Under the lowest tray of a delivery robot, a smooth housing has to hide the deck, cables and gussets, and carry that tray with 100 N of food and 150 N from a leaning hand. Counted from the deck's top and the robot's middle (mm), the tray lies at z = 74 and the housing may hang to z = -10; the deck is 456 × 488 with corners of 62 radius, sides that bow out by 8 and M4 threads at (±150, ±110) and (0, ±60), two uprights of 80 × 20 pass through at y = ±232, metal skins cover both ends from y = ±248 outward, and two push buttons with 22 mm nuts reach in through the rear end at x = ±100, z = 51. Food and cleaners reach it, its screws must be hidden, and 2,000 are needed each year.

A closed top with deep sides and a visible face suits injection moulding: ABS, 3 mm thick, painted, with 1 degree of draft. It is 82 mm high and overlaps the deck's edge by hanging 8 mm below its top.

Six wells run from the top down to the deck. They carry the tray's load straight into it as columns, 42 N each on average, and hold the screws where the tray hides them. Outer wells lie 186 mm from the middle, where shrinkage scatters, so the screw holes are slots of 4.5 × 5.5 mm that point to the middle.

The uprights pass through openings of 83 × 21 mm in the top. Two notches in the rear wall leave room for the buttons' nuts; they are open below, the way the mould opens.

The gate sits mid-top in a dish 1 mm deep, so its scar can't lift the tray. Four ribs, 9 mm high, stiffen the top between the wells.

The part in CadQuery (millimetres):

```python
"""Tub. Here z counts from the floor, so the deck's top lies at z = 280; the front is toward -y and the rear toward +y."""

import math
import cadquery as cq

WALL = 3  # moulded covers
INSIDE_R = WALL / 2  # where their walls meet
DRAFT = 1  # degrees
LEAN = math.tan(math.radians(DRAFT))
CLEAR = {3: 3.4, 4: 4.5, 5: 5.5, 6: 6.6, 8: 9}  # clearance holes
WELL_SLOT = 5.5  # M4 slots that point to the tub's middle take up the scatter of its shrinkage
RIB, RIB_DRAFT = 1.8, 0.6
WIDTH = 464
TUB_Z, TUB_H = 272, 82
TUB_TOP = TUB_Z + TUB_H
COLUMN_D = 30
FACE_Y = 250
SKIN_T = 2
INNER_Y = FACE_Y - COLUMN_D
BODY_PLAN = (WIDTH / 2, FACE_Y - SKIN_T - 0.2, 158, 66)  # half width, half depth, half of the flat front, corner radius
BODY_EDGE = 4
DECK_Z = 274
DECK_T = 6
DECK_TOP = DECK_Z + DECK_T
TUB_WELLS = [(x, y) for x in (-150, 150) for y in (-110, 110)] + [(0, -60), (0, 60)]
WELL_D, WELL_WALL, WELL_FLOOR_R = 11, 2.2, 1
GATE_DISH, GATE_SINK = 16, 1  # the sprue's scar lies in a dish, clear of the lowest tray
REAR_KEY_X = 100
REAR_KEY_Z = 331
CORE_W = 80
CORE_D = 20
CORE_Y = INNER_Y + SKIN_T + CORE_D / 2


def radial(places, z):
    """The places at that height, each with its x pointing away from the middle."""
    return [cq.Location((x, y, z), (0, 0, math.degrees(math.atan2(y, x)))) for x, y in places]


def plan(sizes, inset=0, z=0):
    """Outline of the tub: flat ends, round corners and bowed sides."""
    half_w, half_d, flat, r = sizes
    centre_y, bulge = half_d - r, half_w - flat - r
    turn = math.asin(2 * bulge * centre_y / (bulge**2 + centre_y**2))
    x, y, end = flat + (r - inset) * math.cos(turn), centre_y + (r - inset) * math.sin(turn), half_d - inset
    middle = (turn + math.pi / 2) / 2
    mid_x, mid_y = flat + (r - inset) * math.cos(middle), centre_y + (r - inset) * math.sin(middle)
    outline = cq.Workplane(origin=(0, 0, z)).moveTo(-flat, -end)
    for s in (1, -1):
        outline = (
            outline.lineTo(s * flat, -s * end)
            .threePointArc((s * mid_x, -s * mid_y), (s * x, -s * y))
            .threePointArc((s * (half_w - inset), 0), (s * x, s * y))
            .threePointArc((s * mid_x, s * mid_y), (s * flat, s * end))
        )
    return outline.close().val()


def rib(length, height, t=RIB):
    """A drafted rib along x; its crest lies on z = 0 and its root toward +z."""
    grow = height * math.tan(math.radians(RIB_DRAFT))
    return (
        cq.Workplane()
        .rect(length, t - grow)
        .workplane(offset=height)
        .rect(length + 2 * grow, t + grow)
        .loft(ruled=True)
    )


def well(depth, floor, slot, d=WELL_D, wall=WELL_WALL, hole=CLEAR[4]):
    """A screw well that stands on z = 0: its outside, and the hollow with the screw's slot along x."""
    outside = cq.Workplane(obj=cq.Solid.makeCone(d / 2 + wall, d / 2 + wall + (depth - 1) * LEAN, depth - 1))
    bore = cq.Solid.makeCone(d / 2, d / 2 + depth * LEAN, depth, pnt=cq.Vector(0, 0, floor))
    hollow = cq.Workplane().slot2D(slot, hole).extrude(floor).union(cq.Workplane(obj=bore))
    return outside, hollow


def band_body(z, height, inset, past=0):
    """The drafted block of the tub, inset from its face; it runs past its lower edge."""
    bottom = plan(BODY_PLAN, inset - past * LEAN, z - past)
    top = plan(BODY_PLAN, inset + (height - inset) * LEAN, z + height - inset)
    body = cq.Workplane(obj=cq.Solid.makeLoft([bottom, top], True))
    return body.faces(">Z").edges().fillet(BODY_EDGE - inset)


def key_notch(x, y, width, low, high):
    """A drafted notch in an end wall, open below, which passes the nuts of the buttons."""
    half = (width + 0.1 * (high - low)) / 2
    half_top = half - (high - low) / math.tan(math.radians(87))
    return (
        cq.Workplane("XZ", origin=(0, y, 0))
        .polyline([(x - half, low), (x + half, low), (x + half_top, high), (x - half_top, high)])
        .close()
        .extrude(math.copysign(60, -y))
    )


def tub_notches(past=1):
    return [key_notch(s * REAR_KEY_X, FACE_Y - 8, 28, TUB_Z - past, REAR_KEY_Z + 15) for s in (-1, 1)]


outside, hollow = well(TUB_TOP - DECK_TOP, WALL, WELL_SLOT)
tub = band_body(TUB_Z, TUB_H, 0).cut(band_body(TUB_Z, TUB_H, WALL, 1))
for place in radial(TUB_WELLS, DECK_TOP):
    tub = tub.union(cq.Workplane(obj=outside.val().moved(place)))
    tub = tub.cut(cq.Workplane(obj=hollow.val().moved(place)))
for z, r in ((DECK_TOP + WALL, WELL_FLOOR_R), (TUB_TOP - WALL, INSIDE_R), (TUB_TOP, WALL)):  # floor, root and mouth of the wells
    tub = tub.edges().filter(lambda edge: edge.IsClosed() and abs(edge.Center().z - z) < 0.1).fillet(r)

gate_back, gate_dish = [
    cq.Workplane(obj=cq.Solid.makeCone(d / 2, d / 2 + 3 * GATE_SINK, GATE_SINK, pnt=cq.Vector(0, 0, z - GATE_SINK)))
    for z, d in ((TUB_TOP - WALL, GATE_DISH + GATE_SINK), (TUB_TOP, GATE_DISH))
]
tub = tub.union(gate_back).cut(gate_dish)

blade = rib(400, 10)
for s in (-1, 1):
    tub = tub.union(blade.rotate((0, 0, 0), (0, 0, 1), 90).translate((s * 95, 0, TUB_TOP - 12)))
for y in (-85, 85):
    tub = tub.union(blade.translate((0, y, TUB_TOP - 12)))

ways = (  # ways for the uprights
    cq.Workplane(origin=(0, 0, TUB_TOP - WALL - 0.1))
    .pushPoints([(0, -CORE_Y), (0, CORE_Y)])
    .rect(CORE_W + 3, CORE_D + 1)
    .extrude(2 * WALL)
)
tub = tub.cut(ways)
for notch in tub_notches():
    tub = tub.cut(notch)

result = tub
```
